- Piston rod of an air gripper: drives two levers, 12 mm stroke, 1,500 a year.
- Datum: bore axis; y from the body's front, rod fully forward.
- Bush: 10.01 bore, y 55 to 63; 10 mm lip seal ahead of it.
- Lever rollers, 6.5 x 2.6, at y 32.3: one on each side, at opposite ends, 12.0 to 13.3 from the axis. Lever faces are at x ±4.3; the rollers' axle heads reach in to x ±1.1.
- Jaws end at y 26.5 and need 0.4 clear, even with the rod 0.25 further forward. A wall stands at y 50.3.
- Behind the bush: a 2.5 mm bumper, then a holder seated at y 65.5 (6.5 bore, 2.4 thick), then a piston with a 6.5 socket 5 deep, held by an M4 x 10 screw with 3.6 of it in the piston.
- Load: 563 N push, 508 N pull, shared by the rollers.
- Damp air, dust.

Two rollers at 281 N each, a lip seal and damp air together point to hardenable stainless: 420, turned, milled, induction-hardened except at the spigot, and ground.

The head is 30 mm across, with flats 8.3 mm apart that lie between the levers and keep the rod from turning. Each flat has a groove 6.55 mm wide, square to the axis, so the rollers push only along the rod. A 1.8 mm web between the grooves clears the axle heads by 0.2 mm.

The rear wall takes the closing push and is 2.1 mm thick; the front wall is 1.8 mm. That puts the head's face at y 27.2, which still clears the jaws by 0.5 mm at the furthest forward point. Drawn back, the head stops 0.6 mm short of the wall.

The shaft is 9.97 mm, with a run-out behind the head for the grinding wheel and a cone at the shoulder to open the seal's lips. The spigot, 6.46 x 7 mm, ends 0.4 mm short of the socket's floor, so the screw clamps the holder on the shoulder.

CAD program (OpenSCAD, mm):

```openscad
// Rod. From the head's front at z = 0 to the spigot.

$fn = 96;
eps = 0.01;

RUN_OUT = 3;  // pitches of drilled hole under a blind thread
POINT = 140;  // carbide drills
PIVOT_Y = 34.5;
ROD_SEAL_Y = 51.8;
ROD_SEAL_ROOM = 3.2;
BUSH_L = 8;
LEAD_IN = 30;
ROOT_R = 0.76;  // inside corners of the hardened pieces
ROLLER_D = 6.5;
DRIVE_AHEAD = 2.2;
FORK_PLAY = 0.05;
ROD_D = 10;
ROD_PLAY = 0.03;
HEAD_D = 30;
HEAD_W = 8.3;
HEAD_WEB = 1.8;
HEAD_WALL = 2.1;
HEAD_FRONT = 1.8;  // the thinner front wall stays clear of the jaws' plates when their blocks meet
NECK_D = 9.4;
NECK_L = 2;  // a half-round run-out for grinding the seal track
SPIGOT_D = 6.5;
SPIGOT_PLAY = 0.04;
SPIGOT_L = 7;
SCREW_M = 4;
SCREW_CORE = 3.3;
SCREW_PITCH = 0.7;
SCREW_MOUTH = 5;
SCREW_THREAD = 8;
BUMPER_T = 2.5;
TURNED_EDGE = 0.3;
ROD_LEAD = 0.5;
FORK_W = ROLLER_D + FORK_PLAY;
BUSH_Y = ROD_SEAL_Y + ROD_SEAL_ROOM;
HEAD_L = HEAD_FRONT + FORK_W + HEAD_WALL;
HEAD_GROOVE_AT = HEAD_FRONT + FORK_W / 2;
ROD_TIP = PIVOT_Y - DRIVE_AHEAD - HEAD_GROOVE_AT;
ROD_SHOULDER = BUSH_Y + BUSH_L + BUMPER_T;
ROD_L = ROD_SHOULDER - ROD_TIP;

r = (ROD_D - ROD_PLAY) / 2;
head = HEAD_D / 2;
spigot = (SPIGOT_D - SPIGOT_PLAY) / 2;
end = ROD_L + SPIGOT_L;
cone = ROD_LEAD / tan(LEAD_IN);
neck = (NECK_D + NECK_L) / 2;

function drill_point(d) = d / 2 / tan(POINT / 2);

// Points of an arc about c, from angle a to angle b.
function arc(c, radius, a, b, n = 36) =
    [for (i = [0:n]) let (t = a + (b - a) * i / n) c + radius * [cos(t), sin(t)]];

module rounded_rectangle(w, h, radius) {
    offset(r = radius)
        square([w - 2 * radius, h - 2 * radius], center = true);
}

// A countersunk hole down from z = 0, that ends in the drill's point.
module tapped_hole(size, core, pitch, mouth, thread) {
    bottom = thread + RUN_OUT * pitch;
    rotate_extrude()
        polygon([
            [0, eps], [mouth / 2, eps], [mouth / 2, 0],
            [size / 2, -(mouth - size) / 2], [size / 2, -thread],
            [core / 2, -thread], [core / 2, -bottom],
            [0, -bottom - drill_point(core)]
        ]);
}

module turned_rod() {
    rotate_extrude()
        polygon(concat(
            [
                [0, 0], [head - TURNED_EDGE, 0], [head, TURNED_EDGE],
                [head, HEAD_FRONT - ROD_LEAD], [head - ROD_LEAD, HEAD_FRONT],  // lead-in for the drive rollers
                [head - ROD_LEAD, HEAD_L - HEAD_WALL], [head, HEAD_L - HEAD_WALL + ROD_LEAD],
                [head, HEAD_L - TURNED_EDGE], [head - TURNED_EDGE, HEAD_L]
            ],
            arc([neck, HEAD_L + NECK_L / 2], NECK_L / 2, 270, acos((r - neck) / (NECK_L / 2))),
            [
                [r, ROD_L - cone], [r - ROD_LEAD, ROD_L], [spigot, ROD_L],
                [spigot, end - cone], [spigot - ROD_LEAD, end], [0, end]
            ]
        ));
}

difference() {
    turned_rod();

    // two flats, which lie between the levers' inner arms and keep the rod from turning
    for (side = [-1, 1])
        translate([side * (HEAD_W + HEAD_D) / 2, 0, 0])
            rotate([90, 0, 0])
                linear_extrude(2 * HEAD_D, center = true)
                    rounded_rectangle(HEAD_D, 2 * (HEAD_L + NECK_L), ROOT_R);

    // a groove in each flat, square to the axis: the rollers press along the rod only, and neither twist it nor push it aside
    for (side = [-1, 1])
        translate([side * (HEAD_WEB + HEAD_W) / 2, 0, HEAD_GROOVE_AT])
            rotate([90, 0, 0])
                linear_extrude(2 * HEAD_D, center = true)
                    rounded_rectangle(HEAD_W, FORK_W, ROOT_R);

    translate([0, 0, end])
        tapped_hole(SCREW_M, SCREW_CORE, SCREW_PITCH, SCREW_MOUTH, SCREW_THREAD);
}
```
